The front tower of a stand-on electric tractor ends in an upright wall that carries the driver's platform. Measured from the floor and the centreline, the tower's side plates have their inner faces at ±191 mm and run from 100 to 355 mm high. A horizontal deck, 343 to 355 mm high, meets the wall's front; the platform, 100 to 138 mm high, meets its rear. A cable bundle up to 33 mm wide and 15 mm high passes through on each side, at ±125 mm and 126 mm up, and must not chafe. The driver's weight bends the joint with 93 N m, and a full starting pull adds 147 N m. Floors are hosed down. Sixty are needed a year.

The wall has to pass the platform's bending up into the tower while two cable bundles cut through it just where that bending enters. I make it a flat plate of S235, 382 × 255 mm, laser-cut with its openings and powder coated after welding.

The weakest section runs through both openings: 382 − 2 × 46 = 290 mm of plate. At 8 mm thick its modulus is 290 × 8² / 6 = 3,090 mm³, so 240 N m gives 78 MPa. At 4 mm the same load gives 310 MPa, past the steel's yield.

Each opening is 46 × 26 mm with 12 mm corners. That leaves room for a rubber edge trim round the bundle, and 13 mm of plate below it.

The model, in FreeCAD:

```python
"""Heel plate."""

import FreeCAD as App
import Part
from FreeCAD import Vector

SIDES = (1, -1)  # left, right
PLATE = 4
FLOOR = 8
TOWER_X, TOWER_Y = 195, 410
SILL_Z = 100
SKIRT_Z = 355
DUCT_Z = 126
DUCT_X = 125
HEEL_DUCT = (46, 26, 12)


half_width = TOWER_X - PLATE
plate = Part.makeBox(
    2 * half_width, FLOOR, SKIRT_Z - SILL_Z,
    Vector(-half_width, TOWER_Y - FLOOR, SILL_Z),
)

# cable ways
width, height, radius = HEEL_DUCT
for s in SIDES:
    duct = Part.makeBox(
        width, FLOOR, height,
        Vector(s * DUCT_X - width / 2, TOWER_Y - FLOOR, DUCT_Z - height / 2),
    )
    corners = [e for e in duct.Edges if e.BoundBox.YLength > FLOOR / 2]
    plate = plate.cut(duct.makeFillet(radius, corners))

result = plate
Part.show(result)
```
